This pin joins the tail of a cam, 20 mm wide with a 16 mm bore, to a pair of pull links in a lifting clamp. Measured from the pin's middle, the links lie from 11.25 to 17.25 mm on each side, with 13.2 mm holes countersunk to 14.6 mm, and the body's walls stand at 18 mm. It passes on up to 22.5 kN while the cam swings through about 60°, in grease and outdoors, and has to come apart for a cam change without anything being cut; 4,000 a year.

The links and the body's walls can hold this pin themselves, so it needs no clip or head. Its 16 mm journal is 22.5 mm long and ends in shoulders that are caught between the links. The 13 mm ends pass through the links and stop level with their outer faces, 0.75 mm from the walls. Once the group is out of the body, a link lifts off and the pin is free.

Each end takes half the load: 11.3 kN over 133 mm² is 85 MPa of shear. In the middle, 11.3 kN × 9.25 mm gives about 260 MPa of bending. That calls for 42CrMo4, quenched and tempered.

The shoulders are where a crack would start, so their roots have a 0.8 mm radius, which the links' countersinks clear. The pin is turned from bar and its journal ground to 15.94 mm for the cam's bore.

The model, in CadQuery:

```python
"""Link pin."""

import cadquery as cq

GAP = 36
PIN_PLAY = 0.06
PIN_LEAD = 0.6
LINK_T, SIDE_PLAY = 6, 0.75
STACK = GAP - 2 * SIDE_PLAY  # over the links
FORK = STACK - 2 * LINK_T  # between the links, with room for the cam as forged
LINK_PIN_D = 16
LINK_END_D = 13
JOURNAL_R = 0.8

journal = cq.Workplane("XY").cylinder(FORK, (LINK_PIN_D - PIN_PLAY) / 2)

# the corners where the ends meet the journal's shoulders
corner = cq.Vector(LINK_END_D / 2 + 0.1, LINK_END_D / 2 + 0.1, FORK / 2 + 0.1)

pin = (
    cq.Workplane("XY")
    .cylinder(STACK, LINK_END_D / 2)
    .edges("%CIRCLE")
    .chamfer(PIN_LEAD)
    .union(journal)
    .edges(cq.selectors.BoxSelector((-corner).toTuple(), corner.toTuple(), boundingbox=True))
    .fillet(JOURNAL_R)
)

result = pin
```
